Two of these go into every mixing valve, 8,000 a year, each as the moving half of a check valve that a stem can also clamp shut. The datum is a flat seat with a 10.5 mm hole, in a recess 14.4 mm across and 1.6 mm deep with a flat land round it, inside an 18.5 mm bore that widens to 21 mm; the poppet carries a rubber disc, 13 mm across, 2 mm thick with a 4.8 mm hole, and lifts 6.4 mm. The stem, with a 5 mm bore 22 mm deep, has its end 5 mm from the datum when it first touches the poppet and 11.4 mm when open, and must still guide a seated poppet then, with 7 mm left in the bore for a spring. Clamping force reaches 2.1 kN, in water at up to 82 °C and 8.6 bar.

The rubber should seal but never carry the clamping force. The flange is therefore 16 mm across, 0.8 mm wider all round than the recess. After the disc has been squeezed by 0.4 mm the flange lands on metal, and 2.1 kN over 38 mm² is 55 MPa. The flange is 3 mm thick, which fills the space between the disc and the stem.

The whole piece is turned from phosphor bronze bar. Its 4.9 mm pin is 15 mm long: with the stem open and the poppet seated, 8.6 mm is still inside the stem, and with the two together the spring keeps its 7 mm.

The disc needs no screw. It stretches over a 6.6 mm button with a tapered nose and sits on a 5 mm stud, 2 mm long. The button leaves nearly 2 mm all round in the seat's hole for the water.

The model, in FreeCAD:

```python
"""Poppet. z = 0 is the flange's face against the disc, and +z points to the stem; the seat is at z = -2 when the disc first touches it."""

import FreeCAD as App
import Part
from FreeCAD import Vector

EDGE = 0.4
DISC_T = 2
POPPET_D, POPPET_T, STUD_D, BUTTON_D, BUTTON_T, PIN_D, PIN_L = 16, 3, 5, 6.6, 1.5, 4.9, 15


def half_section(points):
    """Half section through (radius, station) points, closed along the axis."""
    ends = [(0, points[-1][1]), (0, points[0][1])]
    outline = [Vector(r, 0, z) for r, z in points + ends]
    return Part.Face(Part.makePolygon(outline + outline[:1]))


POPPET_BUTTON = [
    (STUD_D / 2 - EDGE, -DISC_T - BUTTON_T),
    (BUTTON_D / 2, -DISC_T - EDGE),
    (BUTTON_D / 2, -DISC_T),
    (STUD_D / 2, -DISC_T),
    (STUD_D / 2, 0),
    (POPPET_D / 2, 0),
]
POPPET_PIN = [
    (POPPET_D / 2, POPPET_T),
    (PIN_D / 2, POPPET_T),
    (PIN_D / 2, POPPET_T + PIN_L - EDGE / 2),
    ((PIN_D - EDGE) / 2, POPPET_T + PIN_L),
]

poppet = half_section(POPPET_BUTTON + POPPET_PIN).revolve(Vector(0, 0, 0), Vector(0, 0, 1), 360)

result = poppet
Part.show(result)
```
